A crank must swing a toy's two middle legs through one sliding piece. Datum: the floor midway between the middle hips. The crank's axis lies 62 mm behind and 24 mm up; its 3.5 mm pin has a throw of 2.5 mm and spans 16 to 19 mm to the right. Each leg's lever is 20 mm long, pivots 24 mm out, and drops a 4 mm pin from 31.1 to 28.4 mm height. ABS guides 21 mm ahead and 27 mm behind give ledges at 28.35 mm and, at the strip's height, side faces 8.6 mm off the middle. The levers' undersides are at 31.1 mm. A gearbox reaches 11.8 mm to each side from 52 mm back, and its axle sleeve tops out at 17 mm. On the right its motor pocket reaches 37 mm out, from 62 mm back, with its underside at 30.8 mm. A slipping clutch limits the push to about 7 N at mid-stroke, at 2.8 Hz. Make 100,000 a year.

The piece slides on plastic ledges all its life, so it is moulded in acetal, which runs well on ABS. A strip 17 mm wide fits the guides with 0.1 mm each side. At 2.5 mm it nearly fills the 2.75 mm under the levers.

The gearbox stands in the way of a straight strip, so a dog leg carries it out to the right, past the housing. There an upright plate, 2.15 mm thick, hangs beside the crank. Its slot is 9.2 mm high and widens from 3.7 mm at the top to 3.86 mm at the foot, 0.2 to 0.36 mm over the pin. The pin sweeps 8.5 mm, so 0.35 mm stays free at each end. The slot is closed, with 1.9 mm above and below it, and so needs a side core. The plate's top, at 30.5 mm, is 0.25 mm under the motor pocket, and its foot, at 17.5 mm, is 0.5 mm over the axle sleeve.

Two cross slots, 4.2 mm wide and 4.8 mm long, take the levers' pins. The extra length lets the pins follow their arcs, which shift them sideways by 0.16 mm. A 45° lead-in on top guides them in.

CAD program (CadQuery, mm):

```python
"""Lower slider. Works the middle legs; drawn at mid-stroke."""

import math
import cadquery as cq

DRAFT = 0.6
LEAD = 0.5  # lead-in of pins and their holes
HIP_X = 24
HIP_LEVER = 20
HIP_PIN = 4
CRANK_MODULE, TAKE_OFF_Z, CRANK_Z = 0.6, 12, 24
CRANK_STAGE = CRANK_MODULE * (TAKE_OFF_Z + CRANK_Z) / 2
TYRE_D = 28
AXLE = (66, TYRE_D / 2)
CRANK = (AXLE[0] - 4, AXLE[1] + math.sqrt(CRANK_STAGE**2 - 4**2))
THROW = 2.5
CRANK_PIN = 3.5
PLAY = 0.2
YOKE_REACH = THROW + CRANK_PIN / 2 + 0.35
LOWER_Z = 28.4
SLIDER_T = 2.5
LOWER_W = 17
GUIDES = (-21, 27)
YOKE_X = 16.3


def slider_plate(width, side, z):
    """The guided strip, and its dog leg back to the crank on one side."""
    w, out = width / 2, YOKE_X + 2.2
    points = [(-w, GUIDES[0] - 5), (w, GUIDES[0] - 5), (w, 34), (out, 45), (out, 54), (14, 54), (13, 48), (7, 48), (-w, 33)]
    return cq.Workplane("XY", origin=(0, 0, z)).polyline([(side * x, y) for x, y in points]).close().extrude(SLIDER_T)


def yoke(side, foot, z, top):
    """An upright plate beside the crank, drafted away from the strip at z."""
    middle = (side * (YOKE_X + 2.15 / 2), CRANK[0] - 1.5, z)
    upper = cq.Workplane("XY", origin=middle).rect(2.15, 21).extrude(top - z, taper=DRAFT)
    lower = cq.Workplane("XY", origin=middle).rect(2.15, 21).extrude(foot - z, taper=DRAFT)
    return upper.union(lower)


def yoke_slot():
    half = (CRANK_PIN + PLAY) / 2
    wide = half + 2 * YOKE_REACH * math.tan(math.radians(0.5))
    return (
        cq.Workplane("YZ", origin=(0, CRANK[0], CRANK[1]))
        .polyline([(-wide, -YOKE_REACH), (wide, -YOKE_REACH), (half, YOKE_REACH), (-half, YOKE_REACH)])
        .close()
        .extrude(-40)
    )


def pin_slots(z):
    """Cross slots for the hips' pins."""
    x = HIP_X - HIP_LEVER + 0.1
    return (
        cq.Workplane("XY", origin=(0, 0, z))
        .pushPoints([(x, 0), (-x, 0)])
        .slot2D(0.6 + HIP_PIN + PLAY, HIP_PIN + PLAY)
        .extrude(SLIDER_T)
    )


top = LOWER_Z + SLIDER_T
result = (
    slider_plate(LOWER_W, -1, LOWER_Z)
    .union(yoke(-1, CRANK[1] - YOKE_REACH - 1.9, LOWER_Z, CRANK[1] + YOKE_REACH + 1.9))
    .cut(yoke_slot())
    .cut(pin_slots(LOWER_Z))
    # lead-in at the mouth of the pin slots
    .edges(cq.selectors.BoxSelector((-7.5, -3, top - 0.1), (7.5, 3, top + 0.1)))
    .chamfer(LEAD)
)
```
